Torsion springs close the two plates of a check valve. Two sit side by side on the hinge pin, as mirror images; this is the right-hand one.

- Pin: 6 mm. Length available along it: 22.8 mm.
- With the plates shut, their backs lie in one plane, 5.5 mm below the pin axis, on opposite sides of it. One leg presses on each.
- Each plate opens by 85°, so the legs close by 170°.
- Moment: at least 20 N mm shut, at most 60 N mm open.
- The legs must press more than 16 mm from the pin axis and slide on the plates without digging in.
- With the plates open, a stop bar 17.5 mm from the pin leaves 4 mm over each plate's back.
- Wet service at up to 80 °C; about 73,000 openings.
- 3,000 a year.

The moment may at most triple while the legs close by 170°, so the spring needs many turns and a long windup. Twenty turns of 0.9 mm wire on a 9.5 mm mean diameter give 0.18 N mm per degree. Fitted with 120° of windup, the spring gives 22 N mm shut and 52 N mm open. Coiled to the shape that it has with the plates shut, it would give nothing shut and about 30 N mm open. So it is drawn and coiled with its legs 120° further open: 19⅔ turns on a 9.66 mm mean diameter.

Hard 301 stainless wire resists the water and takes the 780 MPa reached at full opening; fatigue life is still to be tested. The spring is coiled, stress relieved and passivated.

With the plates shut, a 1.05 mm pitch leaves a small gap between turns and makes the coil about 22 mm long. Its outside radius of 5.2 mm just clears the plates. The bore shrinks from 8.6 to 8.4 mm as the plates open, well clear of the pin. The legs run straight for 18 mm, then bend up by 30° so that they slide. The tips rise about 2.4 mm, which passes under the stop bar.

The part in CadQuery (millimetres):

```python
"""Spring, drawn free, as it is coiled. The pin runs along z; at the first leg, up is -x."""

import math
import cadquery as cq

SEAT_Z = 21.5
HINGE_Z = 31.5
PLATE_T = 4.5
HINGE_H = HINGE_Z - SEAT_Z
WIRE_D, COIL_R, COIL_PITCH, TURNS = 0.9, 4.75, 1.05, 20  # 780 MPa with both plates open
LEG_L, TIP_L, TIP_R, TIP_ANGLE = 18, 2.5, 2, 30
LEG_DIP = math.degrees(math.asin((HINGE_H - PLATE_T - WIRE_D / 2 - COIL_R) / LEG_L))
COIL_ANGLE = 360 * TURNS - 2 * LEG_DIP
COIL_L = COIL_PITCH * COIL_ANGLE / 360

# The coil's sizes above are those with the plates shut; free, the same wire makes a third of a turn less
PRELOAD_ANGLE = 120
FREE_ANGLE = COIL_ANGLE - PRELOAD_ANGLE
FREE_R = COIL_R * COIL_ANGLE / FREE_ANGLE
FREE_PITCH = 360 * COIL_L / FREE_ANGLE


def leg_points(root, sense):
    """A leg's knee, the middle and end of its bend, and its tip."""
    inward = -cq.Vector(root.x, root.y, 0).normalized()
    along = inward.cross(cq.Vector(0, 0, sense))
    knee = root + along * LEG_L
    turn = math.radians(TIP_ANGLE)
    middle, bend = (
        knee + (along * math.sin(a) + inward * (1 - math.cos(a))) * TIP_R
        for a in (turn / 2, turn)
    )
    tip = bend + (along * math.cos(turn) + inward * math.sin(turn)) * TIP_L
    return knee, middle, bend, tip


def spring_path():
    """The wire's centre line: a right-hand coil about z, and two legs with their tips bent up."""
    coil = cq.Wire.makeHelix(
        FREE_PITCH, COIL_L, FREE_R, center=cq.Vector(0, 0, -COIL_L / 2)
    ).Edges()[0]
    start, end = coil.startPoint(), coil.endPoint()
    knee1, middle1, bend1, tip1 = leg_points(start, -1)
    knee2, middle2, bend2, tip2 = leg_points(end, 1)
    return cq.Wire.assembleEdges(
        [
            cq.Edge.makeLine(tip1, bend1),
            cq.Edge.makeThreePointArc(bend1, middle1, knee1),
            cq.Edge.makeLine(knee1, start),
            coil,
            cq.Edge.makeLine(end, knee2),
            cq.Edge.makeThreePointArc(knee2, middle2, bend2),
            cq.Edge.makeLine(bend2, tip2),
        ]
    )


path = spring_path()
result = (
    cq.Workplane(cq.Plane(origin=path.startPoint(), normal=path.tangentAt(0)))
    .circle(WIRE_D / 2)
    .sweep(path, isFrenet=True, transition="transformed")
)
```
